Close the left end of an outdoor transformer's oil tank. Heights run from the top of the floor plate, widths from the tank's centre line.

- The 8 mm side walls have their inner faces 435 mm either side, and stop 145 mm short of the tank's inner end face.
- The rim rests 1,718 mm up. Its opening has both corners at this end cut off by 100 × 100 mm.
- 170 mm toward the front, two 88.9 mm oil pipes pass through the wall at 598 and 1,583 mm.
- Below them, at 138 mm, a drain pipe of 53.1 mm bore is welded against the outside.
- A stiffener 130 mm wide stands up the middle, outside.

The relief valve opens at 55 kPa, and the oil's own head adds 24 kPa at the floor. The oil may reach 100 °C. We build 100 tanks a year.

A single 8 mm S355 plate makes the end face, both cut corners and a short leg along each side wall. It is cut with its three holes, then bent four times by 45° to a 15 mm inside radius. Three flat plates would need four upright seams, all at corners. This needs two, and the 45 mm legs put them in flat plate beyond the bends.

The stiffener leaves 335 − 65 = 270 mm of wall to each bend. Held at both edges, that strip sees 0.5 × 0.079 × (270/8)² = 45 MPa at the floor. Higher up, the stiffener bends outward with the wall, and the stress rises. With no help from it, the whole 670 mm face, held at the bends, would see 0.5 × 0.079 × (670/8)² = 277 MPa, still under the steel's 355 MPa.

The two upper holes are there for the pipes to pass through, so that they can be welded on both faces. A pipe 1% over size measures 89.8 mm and won't go into a hole of the nominal 88.9 mm, so they are cut to 91 mm. A pipe of nominal size then has about 1 mm of play all round, which the welds close. The drain hole is only 53.1 mm, the bore of its pipe, because that pipe ends on the outside and needs the wall's metal to stand on.

CAD program (CadQuery, mm):

```python
"""End wall."""

import math
import cadquery as cq

TANK_Y = 435
WALL = 8
END_CHAMFER = 100
END_LEG = 45
WALL_BEND_R = 15
SKID_H = 100
FLOOR_T = 12
FLOOR_Z = SKID_H + FLOOR_T
COVER_Z, COVER_T = 1870, 12
RIM_T = 20
RIM_GAP = 8
RIM_Z = COVER_Z - COVER_T - RIM_GAP - RIM_T
WALL_H = RIM_Z - FLOOR_Z
DN80_HOLE = 91  # passes an 88.9 pipe that is 1% over size
DN50_BORE = 53.1
DRAIN_Y = -170
DRAIN_Z = 250
FILTER_Y = -170
FILTER_PORT_ZS = (710, 1695)


def both_sides(half):
    return [*half, *[(x, -y) for x, y in reversed(half)]]


def end_wall_line(chamfer, t=0):
    """Corner points of the wall's line, t outside its inner face."""
    shift = t * math.tan(math.radians(22.5))
    return both_sides(
        [
            (chamfer + END_LEG, TANK_Y + t),
            (chamfer - shift, TANK_Y + t),
            (-t, TANK_Y - chamfer + shift),
        ]
    )


def bent_block(points, r, length):
    """Solid block along z with bends of radius r, sharp at its open +x side."""
    return (
        cq.Workplane("XY")
        .polyline(points)
        .close()
        .extrude(length)
        .edges("|Z and (not >X)")
        .fillet(r)
    )


END_PORTS = [*[(DN80_HOLE, FILTER_Y, z) for z in FILTER_PORT_ZS], (DN50_BORE, DRAIN_Y, DRAIN_Z)]


def make_end_wall():
    outside = bent_block(end_wall_line(END_CHAMFER, WALL), WALL_BEND_R + WALL, WALL_H)
    inside = bent_block(end_wall_line(END_CHAMFER), WALL_BEND_R, WALL_H)
    part = outside.cut(inside)
    for d, y, z in END_PORTS:
        part = part.cut(
            cq.Workplane("YZ").center(y, z - FLOOR_Z).circle(d / 2).extrude(-WALL)
        )
    return part


result = make_end_wall()
```
